Where a manipulator's forearm reaches the end of its swing, it hits a rubber buffer on a steel wedge. I need the member that carries this wedge between the elbow's two side plates.

Datum: the elbow's upright axis and the underside of its bearing block. The plates stand 127 mm apart. Each has two 11 mm holes, 167 and 211 mm from the axis and 45.3 mm below the datum. The wedge hangs underneath, centred 208 mm from the axis; it is 38 mm long and up to 53 mm wide.

Keep clear of a brake disc of 137.5 mm radius, of the forearm's top, which sweeps past 63 mm below the datum, and of a link that comes down to 22 mm below it at 227 mm from the axis.

A hit gives about 9.4 kN sideways, 37 mm under the wedge's upper face. Sixty elbows a year.

Between the link above and the forearm below there is about 40 mm, so a solid flat bar fits better than anything built up. I saw it from 76.2 × 25.4 mm S235, which welds readily to the wedge.

It is 127 mm long, to fill the space between the plates. Its underside lies 58 mm below the datum, 5 mm over the forearm, and its top is 10 mm under the lowered link. Along the arm it runs from 151 to 227 mm: 13 mm clear of the brake disc, and flush with the wedge's outer end.

Each end has two M10 threads, 44 mm apart at mid-height and 18 mm deep, opposite the plates' holes. A hit tries to roll the bar: 9.4 kN × (37 + 12.7) mm = 467 N m. Over 127 mm that is 3.7 kN at each end, shared by two screws. The bar also ties the plates together there.

The part in CadQuery (millimetres):

```python
"""Stop bar. The origin is the middle of its underside, 189 from the elbow's axis and 58 below the bearing block's underside; x points away from the axis, z up."""

import cadquery as cq

RUN_OUT = 3  # pitches that a tap drill goes past a blind thread
POINT = 0.3  # length of a drill's point, in diameters

T25 = 25.4
BLOCK_W = 127
STOP_BAR_W = 76.2
TAP_D = 10
TAP_PITCH = 1.5
TAP_DEPTH = 18
TAP_X = 22


def tapped(d, pitch, depth):
    """A blind tapped hole from the origin along -y; threads are plain at their major diameter, and blind holes end in the drill's point."""
    core, deep = d - pitch, depth + RUN_OUT * pitch
    return (
        cq.Workplane("XY")
        .polyline([
            (0, 0),
            (d / 2, 0),
            (d / 2, -depth),
            (core / 2, -depth),
            (core / 2, -deep),
            (0, -deep - POINT * core),
        ])
        .close()
        .revolve(360, (0, 0), (0, 1))
    )


bar = cq.Workplane("XY").box(STOP_BAR_W, BLOCK_W, T25, centered=(True, True, False))

for x in (-TAP_X, TAP_X):
    hole = tapped(TAP_D, TAP_PITCH, TAP_DEPTH).translate((x, BLOCK_W / 2, T25 / 2))
    bar = bar.cut(hole).cut(hole.mirror("XZ"))

result = bar
```
